A robot looks into a shelf with a depth camera on a mast. Design what holds the camera's shelf to the pole. Its height must be adjustable when the robot is set up, and it must not rattle. Five a year.

Datum is the pole's axis, at the level of the shelf's underside.
- Pole: 20 mm square slotted profile, 6 mm slots on all sides for M5 nuts; it goes on above and below.
- Shelf: 2 mm sheet, rear edge 20 mm ahead of the axis, two 4.5 mm holes 32 mm ahead and 20 mm to each side.
- Camera: 970 g, centred 74 mm ahead.

Allow for a 50 N push down on the camera. Indoors, no heat.

Sleeve, arm and rib in one piece make an awkward shape to machine, and the load is light, so it is printed in nylon powder and painted. Five a year would not pay for a mould.

A 34 mm square sleeve, 52 mm tall, slides on the pole with a 20.3 mm bore. Two M5 screws, in the right side and at the back, pull it against two faces of the pole. That takes up the play both ways, and loosening them frees the height. Above the shelf's level the sleeve stays 3 mm clear of the shelf's edge.

The shelf lies on an arm 60 mm wide and 8 mm thick, with 4.5 mm holes under its own. Camera and push make about 60 N, 57 mm from the sleeve's face. The arm is wider than the sleeve, so only 34 mm of its root is counted. Without any help from the rib, that sees 60 x 57 / (34 x 8² / 6) = 9.4 MPa, still low for nylon. An 8 mm rib below stiffens it, so that the picture stays steady.

CAD program (FreeCAD, mm):

```python
"""Pole clamp.

x runs to the right, y ahead, z up. The origin lies on the pole's axis at floor level: the shelf's underside is at z = 957.
POLE_Y and SHELF_SCREWS are measured from the robot's middle.
"""

import math
import FreeCAD as App
import Part
from FreeCAD import Vector

CLEAR = {2: 2.4, 2.5: 2.9, 3: 3.4, 4: 4.5, 5: 5.5, 6: 6.6, 8: 9.0}  # ISO 273, medium
PROFILE = 20
POLE_Y = -220
CLAMP, CLAMP_Z, CLAMP_H, CLAMP_SCREW_Z = 34, 916, 52, 944
SHELF_Z = 957
SHELF_SCREWS = [(x, -188) for x in (-20, 20)]
SHELF_ARM = (60, 36, 8)


def polar(radius, angle):
    return radius * math.cos(math.radians(angle)), radius * math.sin(math.radians(angle))


def radial(radius, angle, z):
    """A place on a round wall: its point and the direction outward."""
    return Vector(*polar(radius, angle), z), Vector(*polar(1, angle), 0)


def facing(z, way, spots):
    """Places on a level face; way is +1 where it looks up, -1 where it looks down."""
    return [(Vector(x, y, z), Vector(0, 0, way)) for x, y in spots]


def bore(shape, places, d, depth):
    """Holes that go into the faces at these places."""
    return shape.cut([Part.makeCylinder(d / 2, depth, point, -outward) for point, outward in places])


def rounded_block(width, length, height, radius, y, z):
    """A block centred on x = 0 and the given y, standing on z, with its upright edges rounded."""
    block = Part.makeBox(width, length, height, Vector(-width / 2, y - length / 2, z))
    upright = [e for e in block.Edges if e.BoundBox.ZLength > height / 2]
    return block.makeFillet(radius, upright)


def shifted(spots, by):
    return [(x + by[0], y + by[1]) for x, y in spots]


CLAMP_SCREWS = [radial(CLAMP / 2, angle, CLAMP_SCREW_Z) for angle in (0, -90)]
SHELF_BOLTS = shifted(SHELF_SCREWS, (0, -POLE_Y))

w, reach, t = SHELF_ARM
body = rounded_block(CLAMP, CLAMP, CLAMP_H, 4, 0, CLAMP_Z)
shelf = rounded_block(w, reach + 6, t, 5, CLAMP / 2 + reach / 2 - 3, SHELF_Z - t)
rib = Part.Face(Part.makePolygon([
    Vector(-4, CLAMP / 2, CLAMP_Z + 2),
    Vector(-4, CLAMP / 2 + reach - 2, SHELF_Z - t),
    Vector(-4, CLAMP / 2, SHELF_Z - t),
    Vector(-4, CLAMP / 2, CLAMP_Z + 2),
])).extrude(Vector(8, 0, 0))
clamp = body.fuse([shelf, rib]).removeSplitter()

opening = PROFILE + 0.3
clamp = clamp.cut(Part.makeBox(opening, opening, CLAMP_H, Vector(-opening / 2, -opening / 2, CLAMP_Z)))
clamp = bore(clamp, CLAMP_SCREWS, CLEAR[5], CLAMP / 2)
clamp = bore(clamp, facing(SHELF_Z, 1, SHELF_BOLTS), CLEAR[4], t)

result = clamp
Part.show(result)
```
